This housing carries a pellet mill's upright shaft and catches the pellets under its die. Heights start at its joint with the gear case; angles run anticlockwise from above.

- Gear case: bore Ø72, six M8 threads on 160, every 60° from 0°.
- Shaft: 6206 from −80 to −64, outer ring sliding, 1 mm shim above; seal 35 × 62 × 8 from 31; greased 30207 from 50 to 68.25; pressed Ø72 dust cover from 71 to 78.
- Throwing disc: Ø146, underside at 82. Die: Ø150, top at 154.
- Upper housing: joint at 154, register Ø161; M8 bolts in pairs 60 apart, 100 out, at −90°, 30° and 150°.
- Outlet at 110°: chute 100 wide, M6 screws 76 out at 94 and 108; knife on a face 86 out, two M6 15 apart at 131.

The 30207 presses down with 9 kN, which returns through the upper housing. Spent grease must stay out of the feed. Yearly need: 1,000.

One grey iron casting does all of this. Sand cores form bowl, neck and outlet; the bowl's bore, seats, joints and holes are then machined.

The 9 kN lands on a shoulder of about 950 mm² under the 30207, which is 9.5 N/mm². From there it runs through the bowl's floor and wall to three ears 20 mm thick. The floor is 8 mm at its edge and thickens to about 20 mm at the neck, where the load bends it most.

A Ø72 quill reaches 80 mm down into the case to hold the 6206. That seat is H7, so the ring can slide up to its shim; the 30207's is N7 and grips.

Grease enters at height 43, just above the seal, and can only rise through the bearing. A Ø6 hole at 68 then lets it out, sloping down under the bowl, away from the feed.

The bowl's Ø151 bore leaves 0.5 mm round the die. The outlet is 84 mm wide and starts level with the floor at 78, so pellets meet no sill.

CAD program (build123d, mm):

```python
"""Lower housing."""

from math import cos, radians, sin
from build123d import *

EDGE_BREAK = 0.5
PILOT_PLAY = 0.04
THRUST_BEARING = (35, 72, 18.25, 17, 15)
SNUG = 0.012
SLIP = 0.008  # on the radius of the 6206's seat, for H7: the outer ring stands still under its load, and slides up to its shim
FOOT_D, FOOT_T, FOOT_PCD, FOOT_BOLTS = 190, 9, 160, 6
NECK_D, BOWL_Z, FLOOR_Z, BAND_Z, PARTING = 88, 70, 78, 140, 154
BOWL_D, BAND_D, BOWL_BORE, REGISTER_D, REGISTER_H = 165, 171, 151, 161, 3
QUILL_D, QUILL_L, CUP_Z, NIPPLE_Z, NIPPLE_R, NIPPLE_ANGLE = 72, 80, 50, 43, 48, 40
WEEP_D, WEEP_L, WEEP_Z, WEEP_ANGLE, WEEP_SLOPE = 6, 14, 68, 180, 40  # the way out for spent grease, between the 30207 and the dust cover
HAUNCH_Z, HAUNCH_R, HAUNCH_BLEND, NECK_SEAL_D, NECK_SEAL_Z = 58, 70, 12, 62, 31
RADIAL_BEARING = (30, 62, 16, 40.2)
EAR_W = 78
EAR_R = 115
EAR_BOLT_R = 100
EAR_BOLT_SPAN = 60
LOWER_EAR = 20
ARMS = (-90, 30, 150)
OUTLET_ANGLE, SPOUT_W, SPOUT_R, SPOUT_TOP, OUTLET_W, OUTLET_TOP = 110, 100, 86, 126, 84, 120
CHUTE_SCREW_R = 76
CHUTE_SCREW_Z = (94, 108)
KNIFE_W = 30
KNIFE_SCREW_Z = 131
KNIFE_SCREW_SPAN = 15
BEARING_SHIM = 1
SHAFT_SHOULDER = RADIAL_BEARING[2] - QUILL_L
CUT = Mode.SUBTRACT


def outline(*corners, on=Plane.XZ):
    """A closed sketch through corners (u, v) or (u, v, radius)."""
    points = [c[:2] for c in corners]
    area = sum(a[0] * b[1] - a[1] * b[0] for a, b in zip(points, points[1:] + points[:1]))
    with BuildSketch(on) as sketch:
        Polygon(*(points if area > 0 else points[::-1]), align=None)
        for u, v, *radius in corners:
            if radius:
                fillet(sketch.vertices().sort_by_distance((u, v, 0))[0], radius[0])
    return sketch.sketch


def panel(u0, u1, v0, v1, radius=0, on=Plane.XY):
    """A rectangle by its sides, with round corners."""
    return outline(*[(u, v, radius) if radius else (u, v) for u, v in ((u0, v0), (u1, v0), (u1, v1), (u0, v1))], on=on)


def level(z):
    return Plane.XY.offset(z)


def radial(angle, r=0):
    """The upright plane that faces outward at that angle, r from the axis."""
    return Plane(origin=polar(r, angle, 0), x_dir=polar(1, angle + 90, 0), z_dir=polar(1, angle, 0))


def polar(r, angle, *z):
    return (r * cos(radians(angle)), r * sin(radians(angle)), *z)


def up(z):
    return Pos(0, 0, z)


def circle_of(pcd, count, start=0):
    return [Rot(0, 0, start + 360 * k / count) * Pos(pcd / 2, 0) for k in range(count)]


def rod(start, end, d, mode=Mode.ADD):
    """A round bar or hole from point to point."""
    way = Vector(end) - Vector(start)
    add(Solid.make_cylinder(d / 2, way.length, Plane(origin=start, z_dir=way)), mode=mode)


def blend(part, radius, *ends):
    """Fillets the corners where the last feature meets the body, but for those in its flat ends at these heights."""
    fillet([edge for edge in part.edges(Select.NEW) if all(abs(edge.center().Z - z) > 0.01 for z in ends)], radius)


def ear(z, height):
    """One of the three ears by which the housings are bolted together."""
    with BuildPart() as part:
        extrude(panel(60, EAR_R, -EAR_W / 2, EAR_W / 2, 6, level(z)), height, taper=1)
        fillet(part.edges().group_by(Axis.Z)[-1 if height > 0 else 0], 0.6 if height > 0 else 1.5)
    return part.part


EAR_BOLTS = [Rot(0, 0, angle) * Pos(EAR_BOLT_R, side * EAR_BOLT_SPAN / 2) for angle in ARMS for side in (-1, 1)]
OUTLET = Rot(0, 0, OUTLET_ANGLE)
CHUTE_SCREWS = [OUTLET * Pos(CHUTE_SCREW_R, side * SPOUT_W / 2, z) * Rot(-90 * side, 0, 0) for side in (-1, 1) for z in CHUTE_SCREW_Z]
KNIFE_SCREWS = [OUTLET * Pos(SPOUT_R, side * KNIFE_SCREW_SPAN / 2, KNIFE_SCREW_Z) * Rot(0, 90, 0) for side in (-1, 1)]
NECK_NIPPLE = Rot(0, 0, NIPPLE_ANGLE) * Pos(NIPPLE_R, 0, NIPPLE_Z) * Rot(0, 90, 0)
NECK_WEEP = Rot(0, 0, WEEP_ANGLE) * Pos(THRUST_BEARING[1] / 2, 0, WEEP_Z) * Rot(0, 90 + WEEP_SLOPE, 0) * up(WEEP_L)


def lower_body():
    """The lower housing's outside, as cast: foot, neck, a bowl whose floor thickens toward the neck, and three ears."""
    neck, bowl, band = NECK_D / 2, BOWL_D / 2, BAND_D / 2
    with BuildPart() as rib:
        extrude(outline((-70, 3), (70, 3), (neck + 7, 20, 15), (neck + 7, FLOOR_Z), (-neck - 7, FLOOR_Z), (-neck - 7, 20, 15), on=Plane.YZ), 3, both=True)
        fillet([e for e in rib.edges().filter_by(Plane.YZ) if 4 < e.center().Z < BOWL_Z], 2)
    with BuildPart() as part:
        revolve(outline((0, 0), (FOOT_D / 2, 0), (FOOT_D / 2, FOOT_T, 1.5), (neck + 0.5, FOOT_T, 5), (neck - 0.5, HAUNCH_Z, HAUNCH_BLEND), (HAUNCH_R, BOWL_Z, HAUNCH_BLEND),
                        (bowl - 0.5, BOWL_Z, 5), (bowl + 0.7, BAND_Z, 4), (band - 0.3, BAND_Z + 2.5, 2), (band, PARTING), (0, PARTING)), Axis.Z)
        with Locations(*[Rot(0, 0, angle) for angle in ARMS]):
            add(ear(PARTING, -LOWER_EAR))
        blend(part, 3, PARTING)
        # A rib up the neck, front and back
        add(rib.part)
        blend(part, 2)
        # Boss for the grease nipple
        rod(polar(30, NIPPLE_ANGLE, NIPPLE_Z), polar(NIPPLE_R, NIPPLE_ANGLE, NIPPLE_Z), 16)
        blend(part, 3)
        # Outlet spout with the pad for the knife
        side = [(SPOUT_W / 2, BOWL_Z - 3, 4), (SPOUT_W / 2, SPOUT_TOP, 4), (KNIFE_W / 2 + 2, SPOUT_TOP, 4), (KNIFE_W / 2 + 2, PARTING - 5, 4)]
        extrude(outline(*side, *[(-u, *rest) for u, *rest in side[::-1]], on=radial(OUTLET_ANGLE, SPOUT_R)), -30)
        blend(part, 2)
    return part.part


def outlet(past=0):
    """The cored way from the bowl into the chute."""
    with BuildPart() as part:
        extrude(panel(-OUTLET_W / 2, OUTLET_W / 2, FLOOR_Z, OUTLET_TOP, 4, radial(OUTLET_ANGLE, SPOUT_R + past)), -36 - past)
        fillet(part.faces().sort_by_distance((0, 0, FLOOR_Z + 10))[0].edges(), 3)
    return part.part


quill, register = QUILL_D / 2 - 0.03, REGISTER_D / 2 - PILOT_PLAY
cup, lower, shoulder = THRUST_BEARING[1] / 2 - SNUG, RADIAL_BEARING[1] / 2 + SLIP, SHAFT_SHOULDER + BEARING_SHIM
with BuildPart() as part:
    add(lower_body())
    chamfer(part.faces().sort_by(Axis.Z)[-1].edges(), EDGE_BREAK)
    revolve(outline((0, -QUILL_L), (quill - 1, -QUILL_L), (quill, 2 - QUILL_L), (quill, 0), (0, 0)), Axis.Z)
    revolve(outline((0, PARTING), (register, PARTING), (register, PARTING + REGISTER_H - 1), (register - 1, PARTING + REGISTER_H), (0, PARTING + REGISTER_H)), Axis.Z)
    add(outlet(), mode=CUT)
    # Bowl, 30207 seat 72 N7, the seal's seat 62 H8, cored neck, 6206 seat 62 H7; grease enters over the seal and can only rise through the 30207
    revolve(outline((0, -QUILL_L), (lower + 0.5, -QUILL_L), (lower, 1 - QUILL_L), (lower, shoulder), (lower - 4, shoulder), (lower - 4, NECK_SEAL_Z),
                    (NECK_SEAL_D / 2, NECK_SEAL_Z), (NECK_SEAL_D / 2, CUP_Z - 1.5), (NECK_SEAL_D / 2 + 0.5, CUP_Z), (cup, CUP_Z), (cup, FLOOR_Z - 1), (cup + 0.5, FLOOR_Z), (BOWL_BORE / 2, FLOOR_Z, 3),
                    (BOWL_BORE / 2, PARTING + REGISTER_H), (0, PARTING + REGISTER_H)), Axis.Z, mode=CUT)
    with Locations(*[Pos(0, 0, FOOT_T) * place for place in circle_of(FOOT_PCD, FOOT_BOLTS)]):
        Hole(9 / 2, FOOT_T)
    with Locations(*[Pos(0, 0, PARTING) * place for place in EAR_BOLTS]):
        Hole(9 / 2, LOWER_EAR)
    with Locations(*CHUTE_SCREWS, *KNIFE_SCREWS, NECK_NIPPLE):
        Hole(6 / 2, 18)  # M6
    # Grease that has passed the bearing leaves under the bowl, clear of the feed
    with Locations(NECK_WEEP):
        Hole(WEEP_D / 2, WEEP_L + WEEP_D)

result = part.part
```
